Design the foot of a welding robot; about 110 kg turns on it. Datum: floor face and turning axis, X forward, Z up.

- Floor: four M16 bolts, 260 mm square.
- Reducer carrier: 150 mm spigot, face at Z 174, nine M10 screws from below on a 120 mm circle.
- Cable tube flange under that face: 68.1 × 3.8 mm. Its 54 mm mouth hangs 8 mm lower.
- Turning parts: 182 mm across from Z 182, 222 mm from Z 192, 260 mm from Z 218.
- Stop pin: 16 × 50 mm, X 151, top at Z 235, 6.6 kN sideways at Z 228.
- Socket plate: 144 × 120 mm at X −160, M5 at Y ±63, Z 25 and 127.
- Harness: 35 mm thick, one slack turn inside, M6 clip at X −84, Y −28, Z 90.
- Earth lug: M4, facing down inside, at X −30, Y 32.
- Setting key: 6 mm wide, in a notch under the turret at 135° from X, from 124 mm radius outward.

Emergency stops give 2,000 N·m tilting and 1,000 N·m twisting. Workshop dust. 2,000 a year.

The base needs stiffness and has no mass to save for the drives, so it is sand-cast iron, poured foot down with a core for the harness room, then milled.

Tilting across a diagonal loads the outer bolt with at most 2,000 / 0.368 = 5.4 kN. The foot is 310 mm square and 28 mm thick.

A 24 mm deck carries the reducer. Its 150 mm seat is 4 mm deep, and a 68 × 4 mm recess takes the tube flange 0.2 mm below the carrier face, so the carrier seats on iron alone. The underside is milled 144 mm across for the nine screw heads.

The well leaves about 7 mm round the turning case. Its rim ends at Z 215, 3 mm under the turret. A lug in front holds the stop pin 30 mm deep.

Behind, a box with a 112 × 92 mm window takes the socket plate. Four 8 mm holes drain the well and hold the casting on the mill.

The model, in build123d:

```python
"""Base."""

from collections import namedtuple
from functools import cache
from math import acos, atan2, cos, dist, pi, radians, sin, tan
from build123d import *

Recess = namedtuple("Recess", "name side at corners r height cored lead", defaults=(0, 0))  # milled down to "at"
Holes = namedtuple("Holes", "name side at points d depth kind through pitch funnel", defaults=("drill", True, None, 0))
Flats = namedtuple("Flats", "name side at across count height")  # for a spanner, milled down to "at"
Cycloid = namedtuple("Cycloid", "flange spigot carrier front back end length case_holes case_screw out_holes out_screw")


def ring(circle, count, first=0, centre=(0, 0)):
    """Points evenly spaced on a pitch circle."""
    turns = [radians(first + 360 * k / count) for k in range(count)]
    return tuple((centre[0] + circle / 2 * cos(a), centre[1] + circle / 2 * sin(a)) for a in turns)


def corners(u0, u1, v0, v1):
    return ((u0, v0), (u1, v0), (u1, v1), (u0, v1))


def bore(name, side, floor, d, height, centre=(0, 0), cored=0, lead=0):
    return Recess(name, side, floor, (centre,), d / 2, height, cored, lead)


DRAFT, STOCK, LEAD = 2, 2, 0.5  # on castings; machining stock; lead-in of seats
PITCH = {2: 0.4, 3: 0.5, 4: 0.7, 5: 0.8, 6: 1, 8: 1.25, 10: 1.5, 12: 1.75, 14: 2, 16: 2, 20: 2.5}
TURRET_RV = Cycloid(222, 182, 150, 26, 44, 58, 68, ring(204, 8, 22.5), 8, ring(120, 9), 10)


def zero_notch(side, face, root, angle, centre=(0, 0), depth=4):
    """Each axis has a 6 mm notch in both its links; a setting key lies in the two at the axis's reference."""
    return Recess("zero notch", side, face - depth * int(side[0] + "1"), ring(2 * root + 6, 1, angle, centre) + ring(2 * root + 18, 1, angle, centre), 3, depth)


FOOT, FOOT_T, FLOOR_BOLTS = 310, 28, corners(-130, 130, -130, 130)  # four M16
BASE_D, BASE_TOP, BASE_ROOM_D, BASE_WELL_D = 280, 215, 226, 236
DECK_UNDER, DECK = 150, 174
LUG_OUTLINE, LUG_HALF = [(110, -STOCK), (196, -STOCK), (191, 172), (166, BASE_TOP + STOCK), (110, BASE_TOP + STOCK)], 26
STOP_AT, STOP_PIN_DEPTH = (151, 0), 30  # a hardened pin in a urethane sleeve, met at 171 degrees each way
PORT_X, PORT_HALF, PORT_TOP, PORT_Z = -160, 80, 146, 76  # connector box
PORT_WINDOW = corners(-42, 42, PORT_Z - 32, PORT_Z + 32)
PORT_SCREWS = corners(-63, 63, PORT_Z - 51, PORT_Z + 51)
BASE_CLIP = (-84, -28)
BASE_CLIP_Z = 90
TUBE_FLANGE_T = 4
CARRIER_BORE = 60
TUBE_FLANGE_D = 68
BASE_EARTH_AT = (-30, 32)
BASE_CUTS = [
    Recess("foot face", "-Z", 0, corners(-160, 190, -150, 150), 14, STOCK + 1),
    bore("screw seat", "-Z", DECK_UNDER, 144, STOCK + 1),
    Recess("rim face", "+Z", BASE_TOP, ((0, 0), (32, 0)), 140, STOCK + 1, 200),
    bore("reducer seat", "+Z", DECK, TURRET_RV.carrier, 4, lead=LEAD),
    bore("tube seat", "+Z", DECK - TUBE_FLANGE_T, TUBE_FLANGE_D, TUBE_FLANGE_T, lead=LEAD),
    bore("cable way", "+Z", DECK_UNDER - 1, CARRIER_BORE, 21),
    zero_notch("+Z", BASE_TOP, 124, 135),
    Holes("earth screw", "-Z", DECK_UNDER, [BASE_EARTH_AT], 4, 10, "tap", False),
    Holes("carrier screws", "+Z", DECK, TURRET_RV.out_holes, 11, DECK - DECK_UNDER),
    Holes("stop pin", "+Z", BASE_TOP, [STOP_AT], 16, STOP_PIN_DEPTH, "ream", False),
    Holes("floor bolts", "-Z", 0, FLOOR_BOLTS, 18, FOOT_T),
    Holes("floor dowels", "-Z", 0, [(-90, 138), (90, -138)], 10, FOOT_T, "ream"),
    Recess("plate face", "-X", PORT_X, corners(-74, 74, 0, 138), 12, 5),
    Holes("plate screws", "-X", PORT_X, PORT_SCREWS, 5, 10, "tap", False),
]
DRAINS = [Holes("drains", "+Z", DECK + 4, ring(180, 4, 45), 8, 30)]  # they also hold the casting on the mill
BASE_CLIP_HOLES = [Holes("harness clip", "-Z", BASE_CLIP_Z, [BASE_CLIP], 6, 12, "tap", False)]
ADD, CUT = Mode.ADD, Mode.SUBTRACT


def way(side):
    return Vector([side[-1] == a for a in "XYZ"]) * (-1 if side[0] == "-" else 1)


def level(side, at):
    """The plane square to that axis, with the other two coordinates as its own."""
    return {"X": Plane.YZ.offset(at), "Y": Plane.XZ.offset(-at), "Z": Plane.XY.offset(at)}[side[-1]]


def seat(side, at, point=(0, 0), turn=0):
    """A place on a face, with z pointing out of it."""
    plane = level(side, at)
    return Location(Plane(plane.from_local_coords(point), plane.x_dir, way(side))) * Rot(0, 0, turn)


def grown(points, r):
    return [(u, v, r) for u, v in points]


def band(circles, inset=0):
    """The outline that a taut band takes round circles (u, v, radius), listed anticlockwise."""
    circles = [(u, v, r - inset) for u, v, r in circles]
    pairs = list(zip(circles, circles[1:] + circles[:1]))
    on = lambda c, a: (c[0] + c[2] * cos(a), c[1] + c[2] * sin(a))
    with BuildSketch() as sketch:
        if len(circles) == 1:
            with Locations(circles[0][:2]):
                Circle(circles[0][2])
        else:
            normals = [atan2(b[1] - a[1], b[0] - a[0]) - acos((a[2] - b[2]) / dist(a[:2], b[:2])) for a, b in pairs]
            with BuildLine():
                for k, (a, b) in enumerate(pairs):
                    before, after = normals[k - 1], normals[k]
                    ThreePointArc(on(a, before), on(a, before + (after - before) % (2 * pi) / 2), on(a, after))
                    Line(on(a, after), on(b, after))
            make_face()
    return sketch.sketch


def disc(d, centre=(0, 0)):
    return band([(*centre, d / 2)])


def outline(points, radius=0, rounded=None):
    """A polygon, with all its corners rounded or those named."""
    with BuildSketch() as sketch:
        Polygon(*points, align=None)
        if radius:
            fillet([v for v in sketch.vertices() if any(dist((v.X, v.Y), p) < 0.01 for p in rounded or points)], radius)
    return sketch.sketch


def slab(sketch, axis, start, end, mode=ADD):
    return extrude(level(axis, start) * sketch, abs(end - start), dir=way(axis[-1]) * (1 if end > start else -1), mode=mode)


def drafted(circles, axis, *levels, parting=0, angle=DRAFT, mode=ADD):
    """A cast body through the levels, which narrows away from its parting."""
    return loft([level(axis, at) * band(circles, abs(at - parting) * tan(radians(angle))) for at in levels], ruled=True, mode=mode)


def spun(points, axis="Z", centre=(0, 0), mode=ADD):
    """A full body of revolution through (diameter, place on the axis)."""
    half = [(0, points[0][1])] * (points[0][0] > 0) + [(d / 2, z) for d, z in points] + [(0, points[-1][1])] * (points[-1][0] > 0)
    place = seat(axis, 0, centre)
    return revolve(place * (Plane.XZ * outline(half)), Axis(place.position, way(axis)), mode=mode)


def pilot(holes):
    """Diameter and full depth of the drill that opens these holes."""
    pitch = holes.pitch or PITCH.get(holes.d)
    if holes.kind == "tap":
        return round(holes.d - pitch + 0.01, 1), holes.depth + (2 if holes.through else 2.5) * pitch
    if holes.kind == "ream":
        return holes.d - (0.2 if holes.d < 13 else 0.5), holes.depth + (2 if holes.through else 1)
    return holes.d, holes.depth + 0.3 * holes.through


def spanner_outline(flats):
    half = flats.across / 2
    return ring(flats.across / cos(pi / 6), 6) if flats.count == 6 else corners(-half, half, -1.5 * half, 1.5 * half)


def machine(cuts):
    """Takes the milled recesses and the holes out of the piece being built."""
    for cut in cuts:
        out = -1 if cut.side[0] == "-" else 1
        if isinstance(cut, Flats):
            slab(disc(4 * cut.across) - outline(spanner_outline(cut)), cut.side, cut.at, cut.at + out * cut.height, CUT)
            continue
        if isinstance(cut, Recess):
            top = cut.at + out * cut.height
            if cut.lead:
                spun([(2 * cut.r, cut.at), (2 * cut.r, top - out * cut.lead), (2 * (cut.r + cut.lead), top)], cut.side[1], cut.corners[0], CUT)
            else:
                slab(band(grown(cut.corners, cut.r)), cut.side, cut.at, top, CUT)
            continue
        d, depth = pilot(cut)
        full = [(cut.d, -depth)] if cut.through or d == cut.d else [(cut.d, -cut.depth), (d, -cut.depth)]
        mouth = [(cut.funnel, 0), (cut.d, (cut.d - cut.funnel) / 2 / tan(radians(30)))] if cut.funnel else [(cut.d, 0)]
        tool = spun([*mouth, *full, *[(d, -depth)] * (d < cut.d), (0, -depth - 0.3 * d)], mode=Mode.PRIVATE)
        add([seat(cut.side, cut.at, p) * tool for p in cut.points], mode=CUT)


def end_edges(builder, axis, *ends):
    return [e for k in ends for e in builder.faces().sort_by(axis)[k].edges()]


@cache
def base_body():
    with BuildPart() as port:
        drafted(grown(corners(PORT_X - 2, -60, 10 - PORT_HALF, PORT_HALF - 10), 14), "Z", -STOCK, PORT_TOP, parting=-STOCK)
        fillet(end_edges(port, Axis.Z, -1), 7)
    with BuildPart() as lug:
        drafted(grown(corners(100, 220, 12 - LUG_HALF, LUG_HALF - 12), 12), "Z", -STOCK, BASE_TOP + STOCK, parting=-STOCK)
        slab(outline(LUG_OUTLINE), "Y", -40, 40, Mode.INTERSECT)
    with BuildPart() as body:
        drafted(grown(FLOOR_BOLTS, FOOT / 2 - FLOOR_BOLTS[2][0]), "Z", -STOCK, FOOT_T, parting=-STOCK)
        fillet(end_edges(body, Axis.Z, -1), 4)
        spun([(BASE_D + 12, FOOT_T - 1), (BASE_D, FOOT_T + 6), (BASE_D - 10, BASE_TOP - 4), (BASE_D - 20, BASE_TOP + STOCK)])
        add(port.part)
        add(lug.part)
    return body.part


@cache
def base_cores():
    with BuildPart() as room:
        spun([(BASE_ROOM_D - 4, -40), (BASE_ROOM_D, -STOCK), (BASE_ROOM_D - 6, DECK_UNDER - 14), (BASE_ROOM_D - 30, DECK_UNDER - STOCK)])
        slab(band(grown(PORT_WINDOW, 14)), "X", PORT_X - 10, -60)
        spun([(20, BASE_CLIP_Z), (26, DECK_UNDER)], "Z", BASE_CLIP, CUT)
        drafted(grown(corners(PORT_X - 40, PORT_X - 11.6, -90, 90), 10), "Z", -STOCK, PORT_TOP + 6, parting=-STOCK, angle=1.1)
    with BuildPart() as well:
        spun([(BASE_WELL_D - 12, DECK + 4), (BASE_WELL_D - 2, DECK + 9), (BASE_WELL_D + 2, BASE_TOP + 2 * STOCK)])
    return room.part, well.part


body = base_body()
cores = base_cores()
cuts = DRAINS + BASE_CLIP_HOLES + BASE_CUTS

with BuildPart() as piece:
    add(body)
    for core in cores:
        add(core, mode=CUT)
    machine(cuts)

result = piece.part
```
